A servo motor's shaft carries the rotor, the driven coupling or pulley, and the encoder's magnet. Stations are from the mounting face, plus toward the machine.

- Output: 22 h6 to +57; key 8 x 7 x 40 centred at +33, seat 4 mm deep; M6, 20 mm deep, in the end.
- Lip seal: 28 mm, lip at +2.5, pushed on from the front.
- Front bearing: 30 mm bore, −7.5 to −23.5, fitted from the front and held both ways; a 30 x 1.5 circlip is available.
- Rotor: sheets and end rings of 36 mm bore, pressed on from behind, −33 to −89.
- Rear bearing: 20 mm bore, −96 to −110, pressed on from behind.
- Encoder hub: 10 mm bore, 8 mm deep, on the tail's end at −125; M3 set screw at −121.5.
- Loads: 24.6 N m peak, 686 N across at +33, 343 N thrust; 3,000 rpm.
- 12,000 a year.

The diameters fall from a collar toward both ends, so every part slides over smaller steps to its seat. The collar, 39 mm across, stops the rotor on one side and the front bearing on the other.

I turn it from C45 bar. At the rear end of the key seat, bending of 686 × 20 / 810 = 17 MPa and torsion of 24,600 / 1,855 = 13 MPa make 29 MPa, far below what C45 bears. C45 also lets the seal's journal be hardened against wear. That journal has a long lead-in, 1.25 x 2.2 mm, so the lip isn't cut.

The rotor's seat is knurled to 36.08 mm and bites into the 36 mm bores. Bearing seats, seal journal and output end are ground between centres, with 0.2 mm deep reliefs where the wheel meets a shoulder of the bearing seats. The tail has a 60° centre for this. A plain M6 hole would leave the output end no cone to run on, so that hole's mouth has a 60° countersink, 9 mm across and 2.6 mm deep where it meets the thread, which still reaches 20 mm deep. The circlip's groove has a 28.6 mm root, and a 2.4 mm land ahead of it backs the clip. A flat on the tail takes the set screw.

CAD program (build123d, mm):

```python
"""Shaft."""

from math import radians, tan
from build123d import *

lead_in = 0.5
sheet_t, sheets = 0.5, 100
stack = sheet_t * sheets
stack_front = -36
stack_rear = stack_front - stack
end_ring_t = 3
shaft_d, shaft_end, shaft_chamfer = 22, 57, 1
shaft_lead, shoulder_r, relief_w, relief_depth, centre_d = 0.4, 1, 1.6, 0.2, 3
key_w, key_h, key_l, key_depth, key_middle = 8, 7, 40, 4, 33
key_seat_w = key_w - 0.03  # P9
end_tap_depth, end_drill_depth = 20, 23
end_centre_d = 9  # 60 degree countersink of the M6 hole, for the grinding centre
journal_d, journal_front = 28, 7
seal_lead = (1.25, 2.2)  # ISO 6194-1: deep and long
front_bearing, front_bearing_face = (30, 62, 16), -7.5  # 6206
rear_bearing, rear_bearing_face = (20, 47, 14), -96  # 6204
front_bearing_back = front_bearing_face - front_bearing[2]
rear_bearing_back = rear_bearing_face - rear_bearing[2]
bearing_fit = 0.01  # k5
clip_groove_d = 28.6
clip_groove_w = relief_w
clip_land = 2.4
collar_d, core_seat_d, knurl_fit, rear_shoulder_d = 39, 36, 0.08, 26
tail_d, tail_end, tail_flat, tail_flat_l, tail_play = 10, -125, 0.5, 7, 0.02
HIGH = (Align.CENTER, Align.CENTER, Align.MAX)


def half_section(points):
    """A section to revolve about Z, from corners (r, z) or (r, z, fillet radius)."""
    with BuildSketch() as section:
        with BuildLine():
            Polyline([p[:2] for p in points], close=True)
        make_face()
        for r, z, radius in (p for p in points if len(p) > 2):
            fillet(section.vertices().sort_by_distance((r, z, 0))[0], radius)
    return Plane.XZ * section.sketch


def shaft_steps():
    """Each step from the tail forward: diameter, from, to."""
    seat_front, seat_rear = stack_front + end_ring_t, stack_rear - end_ring_t - 1
    journal_rear = front_bearing_face + clip_groove_w + clip_land
    return [(tail_d - tail_play, tail_end, rear_bearing_back - lead_in), (rear_bearing[0] + bearing_fit, rear_bearing_back - lead_in, rear_bearing_face),
            (rear_shoulder_d, rear_bearing_face, seat_rear), (core_seat_d + knurl_fit, seat_rear, seat_front), (collar_d, seat_front, front_bearing_back),
            (front_bearing[0] + bearing_fit, front_bearing_back, journal_rear), (journal_d, journal_rear, journal_front), (shaft_d, journal_front, shaft_end)]


def shaft_profile(steps, over=None):
    """Corners (r, z) from the tail to the end, with a lead-in on every step. over: grinding stock, by step."""
    corners = []
    for step in steps:
        (d, start, end), extra = step, (over or {}).get(step, 0)
        r, cut = d / 2 + extra, (shaft_chamfer if end == shaft_end else shaft_lead) + extra
        corners += [(r - cut, start), (r, start + cut)] if start <= stack_front + end_ring_t else [(r, start)]
        deep, long = (seal_lead[0] + extra, seal_lead[1] * (1 + extra / seal_lead[0])) if end == journal_front else (cut, cut)
        corners += [(r, end - long), (r - deep, end)] if end >= front_bearing_back else [(r, end)]
    return corners


def shaft_grooves():
    """Root diameter and rear side of each groove: the circlip's, and a relief for the wheel at each shoulder of the bearing seats."""
    tail, rear_seat, *_, front_seat, journal, _ = shaft_steps()
    return [(clip_groove_d, front_bearing_face), *((d - 2 * relief_depth, start) for d, start, _ in (front_seat, journal)),
            *((d - 2 * relief_depth, end - relief_w) for d, _, end in (tail, rear_seat))]


corners = [(*c, shoulder_r) if c == (shaft_d / 2, journal_front) else c for c in shaft_profile(shaft_steps())]
with BuildPart() as shaft:
    revolve(half_section([(0, tail_end + centre_d / 2 / tan(radians(30))), (centre_d / 2, tail_end), *corners,
                          (end_centre_d / 2, shaft_end), (0, shaft_end - end_centre_d / 2 / tan(radians(30)))]), Axis.Z)
    for d, start in shaft_grooves():
        with BuildSketch(Plane.XY.offset(start)):
            Circle(collar_d / 2)
            Circle(d / 2, mode=Mode.SUBTRACT)
        extrude(amount=relief_w, mode=Mode.SUBTRACT)
    with BuildSketch(Plane.XZ.offset(key_depth - shaft_d / 2)):
        with Locations((0, key_middle)):
            SlotOverall(key_l, key_seat_w, rotation=90)
    extrude(amount=-key_h, mode=Mode.SUBTRACT)
    with Locations((0, tail_d / 2 - tail_flat, tail_end)):
        Box(tail_d, tail_d, tail_flat_l, align=(Align.CENTER, Align.MIN, Align.MIN), mode=Mode.SUBTRACT)
    with Locations((0, 0, shaft_end)):
        Cylinder(6 / 2, end_tap_depth, align=HIGH, mode=Mode.SUBTRACT)
        Cylinder(5 / 2, end_drill_depth, align=HIGH, mode=Mode.SUBTRACT)

result = shaft.part
```
